We need the finned core of an air-cooled refrigerant condenser, 1,000 a year, for a chiller that runs round the clock. It gives 1,270 W to 340 m³/h of room air at up to 35 °C; the refrigerant condenses about 26 K above the room.

Take the core's centre as datum. Eighteen straight passes of 9.52 mm copper tube run through it along x. They alternate between 11 mm behind and 11 mm before the centre, from 107.95 mm above it down to 107.95 mm below, in steps of 12.7 mm. Each tube is laced in loose and then swollen to 9.72 mm.

End plates stand with their inner faces at x ±109 mm. Air enters through an opening 220 mm wide, from 114 mm below centre to 122 mm above. The shroud's lips lie 114.8 mm above and below; 69 mm of depth is free.

Users vacuum the front face monthly.

Heat leaves the tubes easily but enters air poorly, so the job is to add surface without choking the fan. I stack 108 fins of 0.15 mm aluminium 3003, each 44 × 228.6 mm. Both sides together give about 1.9 m², so each square metre passes 1,270 / 1.9 = 670 W.

The pitch is 2 mm, which leaves 1.85 mm between fins. Through a face of 0.216 × 0.229 m the air moves at 1.9 m/s.

A fin die punches each sheet and draws a collar round every hole. The collars reach the next fin, so they set the pitch without spacers, and they give the tube a long contact instead of a 0.15 mm edge. In holes of 9.72 mm, the swollen tube's own size, the tube would touch the collars without gripping them. The die makes them 9.62 mm instead: the 9.52 mm tube slides in with 0.1 mm of play, and swelling stretches each collar by 0.1 mm, so that it grips.

The die gives the last fin collars too, and they stand out 1.85 mm, so each fin takes up a full 2 mm. The 108 fins measure 216 mm and clear the end plates by 1 mm at each end. One fin more would make 218 mm, which is all the room between the plates.

CAD program (CadQuery, mm):

```python
"""Fin pack. Gives 1,270 W to 340 m3/h of air when it condenses 26 K above the room.

Drawn standing on one end: z runs along the tubes (the brief's x) from the first fin's outer face,
x points to the rear and y up. The core's centre, the brief's datum, is at z = 108.
"""

import math
import cadquery as cq

HOLE = 9.62  # the 9.52 tube slides in, and grips once it is swollen to 9.72
TUBE_PITCH, HAIRPINS, FINS, FIN_PITCH, FIN_T = 25.4, 9, 108, 2, 0.15
ROW = TUBE_PITCH * math.cos(math.radians(30))
FIN = (44, HAIRPINS * TUBE_PITCH)
FIN_HOLES = [((-1) ** k * ROW / 2, (HAIRPINS - 0.5 - k) * TUBE_PITCH / 2) for k in range(2 * HAIRPINS)]

pack = (
    cq.Workplane("XY")
    .pushPoints([(0, 0, k * FIN_PITCH) for k in range(FINS)])
    .box(*FIN, FIN_T, centered=(True, True, False))
)

# each collar reaches the next fin; the last fin's stand out as far
collars = (
    cq.Workplane("XY")
    .pushPoints(FIN_HOLES)
    .circle(HOLE / 2 + FIN_T)
    .extrude(FINS * FIN_PITCH)
)
bores = cq.Workplane("XY").pushPoints(FIN_HOLES).circle(HOLE / 2).extrude(FINS * FIN_PITCH)

result = pack.union(collars).cut(bores)
```
